- 10 million a year, two on each sealing sheet for PCR plates.
- What it does: a handle at the short end of the sheet, for laying it down and for peeling it off. Labs that can't have it sticking out tear it away by hand.
- Datum: the tear line where it meets the sheet. The sheet is 79.4 mm wide, of clear 0.050 mm polyester with 0.041 mm of acrylic adhesive underneath.
- The plate's base ends 1.33 mm outside the tear line. At least 5 mm of handle is wanted beyond that.
- Release paper covers the underside from 0.95 mm outward and follows the handle's outline. Until use, a separate liner covers the sheet's adhesive and the handle's first 0.95 mm; bending the handle back bares the liner's end, so that it can be picked up.
- Loads: 24 N peel pull, taken by an 8 mm pinch at the middle. Tearing from a corner must stay below 10 N.
- Folds at the tear line, 90° down or right back over the sheet.

A separate handle would need placing and bonding, so I let the sheet's own coated polyester film run on past the tear line and die-cut both together. The handle is 7.3 mm deep and 79.4 mm wide, which puts 5.97 mm beyond the plate's base.

Its inner edge is one half of the perforation: 75 bridges of 0.5 mm at 1 mm pitch. The film breaks at about 175 MPa, so a bridge holds 0.5 x 0.05 x 175 = 4.4 N. Eight of them under a pinch hold 35 N, enough for the 24 N peel, while a pull from the corner breaks them singly. Cuts of 2.45 mm, open at both edges, give that tear its start. The bridges also serve as the fold, since the film is weakest in bending there.

The two outer corners are rounded to R1.6, so the waste film around them strips off without catching.

The part in build123d (millimetres):

```python
"""End tab. The sheet's own film beyond a tear line: a handle that hangs on the bridges until it is torn off.

The origin is the middle of the tab, on the underside of the adhesive. The tear line lies at X = -3.65, and +X points outward.
"""

from build123d import *

POLYESTER_T = 0.05
ADHESIVE_T = 0.041
FILM_T = POLYESTER_T + ADHESIVE_T
SHEET_L, SHEET_W, CORNER_R = 139.7, 79.4, 1.6
TEAR_SPAN = 125.1  # inside the SBS footprint, and inside the liner's ends, which a tab bares when it is bent back
SLITS, SLIT_PITCH, BRIDGE, SLIT_W = 74, 1, 0.5, 0.1  # micro-perforation
SLIT_L = SLIT_PITCH - BRIDGE
STARTER_L = (SHEET_W - SLITS * SLIT_PITCH - BRIDGE) / 2  # an open cut at each edge starts the tear
TEAR_X = TEAR_SPAN / 2
TAB_L = SHEET_L / 2 - TEAR_X
TAB_X = (SHEET_L - TAB_L) / 2


def slit_places():
    return GridLocations(TEAR_SPAN, SLIT_PITCH, 2, SLITS)


def starter_places():
    return GridLocations(TEAR_SPAN, SHEET_W, 2, 2)


def perforations():
    """Both tear lines. The film runs on unbroken through the bridges between the slits."""
    with BuildSketch() as slits:
        with slit_places():
            SlotOverall(SLIT_L, SLIT_W, rotation=90)
        with starter_places():
            SlotOverall(2 * STARTER_L, SLIT_W, rotation=90)
    return slits.sketch


with BuildPart() as tab:
    with BuildSketch() as strip:
        Rectangle(TAB_L, SHEET_W)
        fillet(strip.vertices().group_by(Axis.X)[-1], CORNER_R)
        with Locations((-TAB_X, 0)):
            add(perforations(), mode=Mode.SUBTRACT)
    extrude(amount=FILM_T)

result = tab.part
```
